A robot's body has an open slot all round for its laser scanners. Behind the slot, at each rear corner, something dark must close off the electronics. Datum: the robot's axis at the slot band's mid-height; x to the side, y to the rear. The band to cover is 100 mm high. A frame post at x = 110 has its rear face at y = 390, with M6 slot nuts at z = −30 and 30; a drawer's screw enters the same post at z = 0, through this part. The drawer's front covers the middle as far as x = 97. At the side, a cover's outer face lies at x = 204.5 and ends at y = 220, with M4 nuts at y = 208, z = ±30. At one corner a scanner 50 mm square stands at (215, 400), turned 45 degrees; its leads need a 20 mm grommet. No load but wiping and handling. Two per robot, 80 a year; the same piece should fit both corners.

Nothing pushes on this part, so 1 mm aluminium sheet will do, laser-cut, bent twice and powder-coated black.

A plain square corner would pass 14 mm from the scanner's axis, inside its 25 mm half-width. I cut the corner off at 45 degrees, 30 mm each way. The slanted face then lies 9.5 mm clear of the scanner, and its middle takes the 20 mm grommet hole.

The side leg starts at y = 196 and laps 24 mm over the side cover, with two 5.5 mm holes for M4 screws. The rear leg lies flat on the post and ends at x = 95, under the edge of the drawer's front. It has three 6.6 mm holes, the middle one for the drawer's screw.

All holes are even about mid-height. Turned over, the liner becomes the opposite hand, so one blank and one bending program serve both corners.

The model, in CadQuery:

```python
"""Rear liner. Drawn with the robot's rear toward -y, where the brief has it toward +y. Turned over, it fits the other side."""

import math

import cadquery as cq

BAR = 30
RAIL_X = 110
REAR_POST_Y = 375
CLEAR = {3: 3.4, 4: 4.5, 5: 5.5, 6: 6.6, 8: 9}  # clearance holes
PAN_EAR_Z = 175
GROMMET_HOLE = 20
LINER_T, LINER_R, LINER_Z, LINER_X, LINER_CUT = 1, 1.5, (125, 225), 205, 30
LINER_Y = REAR_POST_Y + (BAR + LINER_T) / 2
LINER_BOLT_Z, LINER_MID, LAP_Y, LAP = (145, 205), sum(LINER_Z) / 2, 208, 24

LINER_H = LINER_Z[1] - LINER_Z[0]

half = LINER_T / 2
mitre = half * math.tan(math.radians(45 / 2))
lap_end, post_end = LAP / 2 - LAP_Y, RAIL_X - BAR / 2

# the two bends, on the outside and the inside of the sheet
outer = [
    (LINER_X + half, LINER_CUT - LINER_Y - mitre),
    (LINER_X - LINER_CUT + mitre, -LINER_Y - half),
]
inner = [
    (LINER_X - half, LINER_CUT - LINER_Y + mitre),
    (LINER_X - LINER_CUT - mitre, -LINER_Y + half),
]

band = (
    cq.Workplane("XY")
    .polyline(
        [(LINER_X + half, lap_end), *outer, (post_end, -LINER_Y - half)]
        + [(post_end, -LINER_Y + half), *inner[::-1], (LINER_X - half, lap_end)]
    )
    .close()
    .extrude(LINER_H / 2, both=True)
)
for corners, radius in ((outer, LINER_R + LINER_T), (inner, LINER_R)):
    for x, y in corners:
        band = band.edges("|Z").edges(cq.selectors.NearestToPointSelector((x, y, 0))).fillet(radius)

# where the liner laps on a side cover
lap_holes = (
    cq.Workplane("YZ", origin=(LINER_X, 0, 0))
    .pushPoints([(-LAP_Y, z - LINER_MID) for z in LINER_BOLT_Z])
    .circle(CLEAR[5] / 2)
    .extrude(2 * LINER_T, both=True)
)

posts = (
    cq.Workplane("XZ", origin=(0, -LINER_Y, 0))
    .pushPoints([(RAIL_X, z - LINER_MID) for z in (*LINER_BOLT_Z, PAN_EAR_Z)])
    .circle(CLEAR[6] / 2)
    .extrude(2 * LINER_T, both=True)
)

lead = (
    cq.Workplane(
        cq.Plane(
            origin=(LINER_X - LINER_CUT / 2, LINER_CUT / 2 - LINER_Y, 0),
            xDir=(0, 0, 1),
            normal=(1, -1, 0),
        )
    )
    .circle(GROMMET_HOLE / 2)
    .extrude(2 * LINER_T, both=True)
)

result = band.cut(lap_holes).cut(posts).cut(lead)
```
